Moving table of a 50 mm electric slide. Datum: front edge x = 0, centreline y = 0, heights z from the slide's base.

- Tool face at z = 38; M5 at x = 19.5, 50, 99 and y = ±20. Payload 4 kg.
- Guide block below: 30 wide, top z = 32.5, M3 threads 4 deep at x = 70.5 and 94.5, y = ±10.5.
- End plate on the front edge: M5 at y = ±20, z = 33.2; 2.5 mm dowels at y = ±10, z = 35.
- Mounting bolts with 8.5 mm heads pass down at x = 27.5 and 82.5, y = 0.
- At full travel a buffer meets the table at x = 78.5, y = 15.7 to 21.7, z = 22.5 to 27.5, with 650 N toward the rear.
- Fixed body: deck at z = 22.5, with a lug up to 27.5 in the buffer's lane.
- 1,500 a year; small tools.

The section is nearly constant, so the table is extruded in 6063-T6, sawn to 107.5 mm, milled and anodised.

A channel 30.15 mm wide drops over the block, and one flank is set against it. Above the block 5.0 mm remains. Counterbores of 3.2 mm hide the M3 heads and leave 1.8 mm under them, so a 5 mm screw reaches 3.2 mm into the block. Beside the channel the table is 9.6 mm deep, nearly two diameters of thread for the M5 tool screws. Its underside at 28.4 mm clears the lug by 0.9 mm. The tool holes run through, and two of them pass over the lug, so a tool screw may enter the table by 10 mm at most.

A dog, 10 long and 6 wide, hangs down to meet the buffer and clears the deck by 0.5 mm. 650 N at 3.15 mm gives 20 MPa at its root.

The middle of the top is relieved by 0.5 mm, so tools rest on two lands. Access holes of 9.5 mm pass the mounting bolts.

The model, in OpenSCAD:

```openscad
/* Table. */

$fn = 96;

STROKE = 50;
OVERTRAVEL = 0.5;
TRAVEL = STROKE + 2 * OVERTRAVEL;
CLEAR = 3.4;  // M3
POINT = 118;  // drill point angle
EDGE = 0.3;  // lead-in and broken edge
SLIP = 0.02;  // the dowel holes are this much smaller than their pins, for a press fit
REAM_STOCK = 0.2;  // a reamer's pilot hole is this much smaller
REAM_ROOM = 0.8;  // and this much deeper
DECK_Z = 22.5;
STOP_T = 2.5;
HOME_GAP = 1;  // at home the end plate is this far from a stop, STOP_T thick, on the fixed body's front
HOME_X = -STOP_T - HOME_GAP;
LANE_Y = 18.7;
LANE_W = 6;
LUG_L = 10;
DOG_L = 10;
DOG_GAP = 0.5;
BUFFER_L = 14;
DOG_FOOT = DECK_Z + DOG_GAP;
DOG_X = LUG_L + BUFFER_L + TRAVEL - HOME_X;  // from the table's front edge
RAIL_Z = 21.5;
BLOCK_W = 30;
BLOCK_TOP = 11;
BLOCK_ALONG = 24;
BLOCK_ACROSS = 21;
TABLE_L = 107.5;
TABLE_W = 50;
TABLE_TOP = 38;
TABLE_FOOT = 28.4;
RELIEF_W = 31;
RELIEF_DEPTH = 0.5;
RELIEF_Z = TABLE_TOP - RELIEF_DEPTH;
SEAT_Z = RAIL_Z + BLOCK_TOP;
SEAT_W = BLOCK_W + 0.15;  // the channel that sits on the block; its far flank is set against it
TOOL_D = 5;  // M5
ROW_Y = 20;
TOOL_XS = [19.5, 50, 99];
SPARE_X = 35;
SPARE_D = 6.5;
SPARE_DEPTH = 6;  // counterbores for M3 screws
BLOCK_X = 82.5;
BLOCK_SINK_D = 6.5;
BLOCK_SINK = 3.2;
ACCESS_D = 9.5;
ACCESS_XS = [BLOCK_X - 55, BLOCK_X];
FIX_Z = 33.2;
DOWEL_D = 2.5;
DOWEL_DEPTH = 3.2;
DOWEL_Y = 10;
DOWEL_Z = (SEAT_Z + RELIEF_Z) / 2;
FIX_D = 5;
FIX_CORE = 4.2;  // tap drill
FIX_THREAD = 10;
FIX_DRILLED = 12.5;
THROUGH = TABLE_TOP - TABLE_FOOT + 1;
EPS = 0.01;


function point(d) = d / 2 / tan(POINT / 2);

function mirrored(half) =
    concat(half, [for (i = [len(half) - 1 : -1 : 0]) [-half[i][0], half[i][1]]]);

// A solid of revolution about z, from [diameter, z] points.
module turned(outline) {
    rotate_extrude()
        polygon([for (p = outline) [p[0] / 2, p[1]]]);
}

// The room of a tapped blind hole, down from z = 0.
module tapped(d, core, thread, drilled) {
    turned([[0, EPS], [d, EPS], [d, -thread], [core, -thread],
            [core, -drilled], [0, -drilled - point(core)]]);
}

// The room of a blind dowel hole; its pilot hole runs on below the reamer.
module reamed(d, depth, fit = 0) {
    pilot = d - REAM_STOCK;
    end = -depth - REAM_ROOM;
    turned([[0, EPS], [d + EDGE, EPS], [d + EDGE, 0], [d + fit, -EDGE / 2],
            [d + fit, -depth], [pilot, -depth], [pilot, end], [0, end - point(pilot)]]);
}

// A through hole with a broken edge, down from z = 0.
module countersunk(d) {
    turned([[0, EPS], [d + EDGE, EPS], [d + EDGE, 0], [d, -EDGE / 2],
            [d, -THROUGH], [0, -THROUGH]]);
}

// A through hole for a sunk screw head, down from z = 0.
module counterbored(d, sink_d, sink) {
    turned([[0, EPS], [sink_d, EPS], [sink_d, -sink], [d, -sink],
            [d, -THROUGH], [0, -THROUGH]]);
}

module table_outline() {
    side = TABLE_W / 2;
    polygon(mirrored([
        [SEAT_W / 2, SEAT_Z],
        [SEAT_W / 2, TABLE_FOOT + EDGE],
        [SEAT_W / 2 + EDGE, TABLE_FOOT],
        [side - EDGE, TABLE_FOOT],
        [side, TABLE_FOOT + EDGE],
        [side, TABLE_TOP - EDGE],
        [side - EDGE, TABLE_TOP],
        [RELIEF_W / 2 + RELIEF_DEPTH, TABLE_TOP],
        [RELIEF_W / 2, RELIEF_Z]
    ]));
}

module table() {
    difference() {
        union() {
            rotate([90, 0, 90])
                linear_extrude(TABLE_L)
                    table_outline();
            translate([DOG_X, LANE_Y - LANE_W / 2, DOG_FOOT])
                cube([DOG_L, LANE_W, TABLE_FOOT - DOG_FOOT + 1]);
        }

        for (side = [-1, 1]) {
            for (x = TOOL_XS)
                translate([x, side * ROW_Y, TABLE_TOP])
                    countersunk(TOOL_D);
            translate([SPARE_X, side * ROW_Y, TABLE_TOP])
                counterbored(CLEAR, SPARE_D, SPARE_DEPTH);
        }

        for (x = ACCESS_XS)
            translate([x, 0, RELIEF_Z])
                countersunk(ACCESS_D);

        for (a = [-1, 1], b = [-1, 1])
            translate([BLOCK_X + a * BLOCK_ALONG / 2, b * BLOCK_ACROSS / 2, RELIEF_Z])
                counterbored(CLEAR, BLOCK_SINK_D, BLOCK_SINK);

        for (side = [-1, 1]) {
            translate([0, side * ROW_Y, FIX_Z])
                rotate([0, -90, 0])
                    tapped(FIX_D, FIX_CORE, FIX_THREAD, FIX_DRILLED);
            translate([0, side * DOWEL_Y, DOWEL_Z])
                rotate([0, -90, 0])
                    reamed(DOWEL_D, DOWEL_DEPTH, -SLIP);
        }
    }
}

table();
```
